- End ring on each face of a servo stator: carries the end turns of nine coils and insulates them from iron and housing at 480 V.
- 20,000 a year, two a motor, both ends alike.
- Datum: stack face and motor axis.
- Stack: nine 6 mm teeth, 30 mm bore. Behind each tooth is a radial slot, 2.1 x 2.6 mm, centred at radius 27.5 mm.
- Slot liners, 0.25 mm thick, stand 3 mm out of the face with sharp cut edges.
- Coils lie between 17.8 and 25.8 mm from the axis; their end turns rise 8 mm above the face.
- Eighteen barbed 1 mm terminal pins, in the rear ring only, two a tooth: 27.7 mm out, 2.6 mm to each side of its centre line.
- Circuit board, at the rear only, 58.4 mm across, seated 11 mm above the face.
- Room: housing bore 61 mm, rotor 29.1 mm, next part 17 mm above the face.
- Class F, 155 °C; winding tension.

One ring for all nine teeth locates every coil at once, where nine loose bobbin ends would each need fixing. It is moulded in PPS-GF40, which stays stiff at 155 °C.

The 3 mm plate is as high as the liners stand out. Bridges 6.5 mm wide and 0.8 mm thick then cover a tooth and the liner edges on both sides, with R0.5 corners for the wire. Flanges 8.5 mm high hold the end turns in.

An outer rim 0.8 mm thick rises to 15.5 mm, between the terminals and the housing. Pads at 11 mm seat the board. The pins press into holes 0.99 mm across and 3 mm deep, where their barbs hold them.

Three 2 mm pegs enter the radial slots. The flanks centre the ring while the moulding can shrink along them. The mould parts on top of the plate, under the bridges.

The model, in build123d:

```python
"""Tooth insulator. One ring for all nine teeth: the end turns lie on its bridges, between its flanges, and its rim stands between the terminals and the housing."""

from math import atan2, cos, degrees, hypot, radians, sin, tan
from build123d import *

STATOR_BORE = 30
TEETH = 9
TOOTH_PITCH = 360 / TEETH
TOOTH_W, TOOTH_X, YOKE_X, YOKE_Y = 6, 16.3, 26.5, 7.5
SLOT_GAP, TIP_T, SLOT_R = 2.2, 0.8, 0.5
PEG_R, PEG_D, PEG_L = 27.5, 2, 2.5
LINER_T, LINER_OVER = 0.25, 3
INSULATOR_D, INSULATOR_BORE, MOULD_DRAFT = 60.6, 30.4, 0.6
BRIDGE_T, BRIDGE_R, FLANGE_H, BOARD_SEAT_H, RIM_H, RIM_T = 3.8, 0.5, 8.5, 11, 15.5, 0.8  # heights over the stack's face
CORING_R, CORING_D, CORING_FLOOR = 28.1, 2.2, 1.2
COIL_X = (17.8, 25.8)
TERMINAL_X = 27.7
TERMINAL_Y = 2.6
TERMINAL_D = 1
TERMINAL_DEPTH = 3
TERMINAL_FIT = 0.01
ON_FLOOR = (Align.CENTER, Align.CENTER, Align.MIN)


def polar(r, angle):
    return r * cos(radians(angle)), r * sin(radians(angle))


def turned_by(point, angle):
    return polar(hypot(*point[:2]), degrees(atan2(point[1], point[0])) + angle) + tuple(point[2:])


def outline(corners, z=0, grow=0):
    """A sketch at height z through corners (x, y) or (x, y, radius), grown all round."""
    with BuildSketch(Plane.XY.offset(z)) as sketch:
        Polygon(*[corner[:2] for corner in corners], align=None)
        for x, y, *radius in corners:
            if any(radius):
                fillet(sketch.vertices().sort_by_distance((x, y, 0))[0], *radius)
        if grow:
            offset(amount=grow)
    return sketch.sketch


def profile(points):
    """A half section through points (r, z) or (r, z, radius), to be revolved about Z."""
    return Plane.XZ * outline(points)


TIP = (STATOR_BORE / 2 + TIP_T, -SLOT_GAP / 2)
SLOT_WALL = [turned_by(p, -TOOTH_PITCH / 2) for p in ((TOOTH_X, TOOTH_W / 2), (YOKE_X, TOOTH_W / 2), (YOKE_X, YOKE_Y))]


def both_walls(side):
    return side + [(x, -y, *rest) for x, y, *rest in side[::-1]]


SLOT = both_walls([(STATOR_BORE / 2 - 1.5, TIP[1], 0.4), (*TIP, 0.3), *[(*p, SLOT_R) for p in SLOT_WALL]])
WOUND_W = TOOTH_W + 2 * LINER_T
TERMINALS = [[turned_by((TERMINAL_X, y), k * TOOTH_PITCH) for y in (-TERMINAL_Y, TERMINAL_Y)] for k in range(TEETH)]  # start, finish

r, nose, back, lean = INSULATOR_D / 2, INSULATOR_BORE / 2, YOKE_X - LINER_T, tan(radians(MOULD_DRAFT))
top = r - (RIM_H - LINER_OVER) * lean
with BuildPart() as insulator:
    # plate with the stack's outline, as high as the liners stand out
    with BuildSketch():
        Circle(r)
        Circle(nose, mode=Mode.SUBTRACT)
        with PolarLocations(0, TEETH, TOOTH_PITCH / 2):
            add(outline(SLOT), mode=Mode.SUBTRACT)
    extrude(amount=LINER_OVER)
    # outer flange and rim
    revolve(profile([(0, LINER_OVER), (r, LINER_OVER), (top, RIM_H), (top - RIM_T, RIM_H), (top - RIM_T - (RIM_H - FLANGE_H) * lean, FLANGE_H), (0, FLANGE_H)]), Axis.Z)
    corners = [turned_by((back, y), k * TOOTH_PITCH) for k in range(TEETH) for y in (0.05 - YOKE_Y, YOKE_Y - 0.05)]
    extrude(outline(corners, LINER_OVER), FLANGE_H - LINER_OVER, dir=(0, 0, 1), taper=-MOULD_DRAFT, mode=Mode.SUBTRACT)
    # bridges, which cover the liners' cut edges and round them off for the wire
    with BuildPart(mode=Mode.PRIVATE) as bridge:
        with BuildSketch(Plane.YZ.offset(TOOTH_X + SLOT_R)) as section:
            with Locations((0, LINER_OVER)):
                Rectangle(WOUND_W, BRIDGE_T - LINER_OVER, align=(Align.CENTER, Align.MIN))
            fillet(section.vertices().group_by(Axis.Y)[-1], BRIDGE_R)
        extrude(amount=YOKE_X - TOOTH_X - SLOT_R)
    with PolarLocations(0, TEETH):
        add(bridge.part)
    # inner flanges
    with BuildSketch(Plane.XY.offset(LINER_OVER)):
        with PolarLocations((nose + 0.1 + COIL_X[0]) / 2, TEETH):
            RectangleRounded(COIL_X[0] - nose - 0.1, WOUND_W + 0.1, 0.4)
    extrude(amount=FLANGE_H - LINER_OVER, taper=MOULD_DRAFT)
    # cored out between each pair of terminals
    with Locations((0, 0, CORING_FLOOR)):
        with PolarLocations(CORING_R, TEETH):
            Cone(CORING_D / 2 - 0.1, CORING_D / 2, FLANGE_H - CORING_FLOOR, align=ON_FLOOR, mode=Mode.SUBTRACT)
    # seats for the board, holes for the terminals, and three pegs that centre and clock the ring on the stack
    with BuildSketch(Plane.XY.offset(FLANGE_H)):
        with PolarLocations(top - 1.4, TEETH, TOOTH_PITCH / 2):
            RectangleRounded(2.2, 3, 0.4)
    extrude(amount=BOARD_SEAT_H - FLANGE_H)
    with Locations(*[(*p, FLANGE_H - TERMINAL_DEPTH) for p in sum(TERMINALS, [])]):
        Cylinder((TERMINAL_D - TERMINAL_FIT) / 2, TERMINAL_DEPTH, align=ON_FLOOR, mode=Mode.SUBTRACT)
    with Locations((0, 0, -PEG_L)):
        with PolarLocations(PEG_R, 3):
            Cone(PEG_D / 2 - 0.08, PEG_D / 2, PEG_L, align=ON_FLOOR)

result = insulator.part
```
